The lower edge of a hanging cabinet door must not swing in or out. Design the guide that holds it, fixed to the MDF worktop underneath; 6,000 a year.

Take the worktop's surface and the door's mid-plane as datums. The door is 18 mm thick, and its lower edge is 7 mm above the worktop. Along that edge runs a groove 4 mm wide and 11 deep, open at both ends. The door slides along it and can lift 1.5 mm. At one end of its travel, the door's trailing end stops only 9 mm beyond the guide's centre. On the side towards the cabinet's middle, a second door comes within 43 mm of that centre.

A push on the door's handle puts 30 N sideways on the guide. Two 3.5 x 16 countersunk screws are available. People will wipe crumbs from around it.

A fin standing in the groove does this with no moving parts. I mould it in acetal, which slides well on the groove's walls, in one piece with its base plate.

The fin is 3 mm thick and rises 14 mm above the worktop. It enters the groove by 7 mm, still 5.5 with the door lifted, and leaves 4 mm above it. It is 37 mm long, so about 27 mm stays engaged when the door's end stops near the guide's centre. Counting only that length, 30 N at the tip bends the root to about 8 MPa, which acetal takes easily. A 0.8 mm fillet eases the corner.

The plate is 40 x 24 mm and 3 thick, 4 mm under the door. Both screws sit 11 mm to one side of the fin, where their countersinks cannot cut into its root. The sides taper by 1 to 2 degrees so that it leaves the mould.

The part in CadQuery (millimetres):

```python
"""Door guide."""

import cadquery as cq

SCREW_D = 3.5
SCREW_CLEAR = 4.2
GUIDE_L = 40
GUIDE_T = 3
GUIDE_Y = (-6, 18)
GUIDE_SCREWS = (24, 11)
FIN_T = 3
FIN_H = 14

plate = (
    cq.Workplane("XY", origin=(0, sum(GUIDE_Y) / 2, 0))
    .placeSketch(cq.Sketch().rect(GUIDE_L, GUIDE_Y[1] - GUIDE_Y[0]).vertices().fillet(2))
    .extrude(GUIDE_T, taper=2)
)

fin = (
    cq.Workplane("XY", origin=(0, 0, GUIDE_T))
    .slot2D(GUIDE_L - 3, FIN_T)
    .extrude(FIN_H - GUIDE_T, taper=1)
)

# Fillet around the foot of the fin
guide = (
    plate.union(fin)
    .edges(
        cq.selectors.BoxSelector(
            (-GUIDE_L / 2 + 1, -FIN_T, GUIDE_T - 0.1),
            (GUIDE_L / 2 - 1, FIN_T, GUIDE_T + 0.1),
        )
    )
    .fillet(0.8)
)

# Countersunk screw holes
guide = (
    guide.copyWorkplane(cq.Workplane("XY", origin=(0, GUIDE_SCREWS[1], GUIDE_T)))
    .rarray(GUIDE_SCREWS[0], 1, 2, 1)
    .cskHole(SCREW_CLEAR, 2 * SCREW_D, 90)
)

result = guide
```
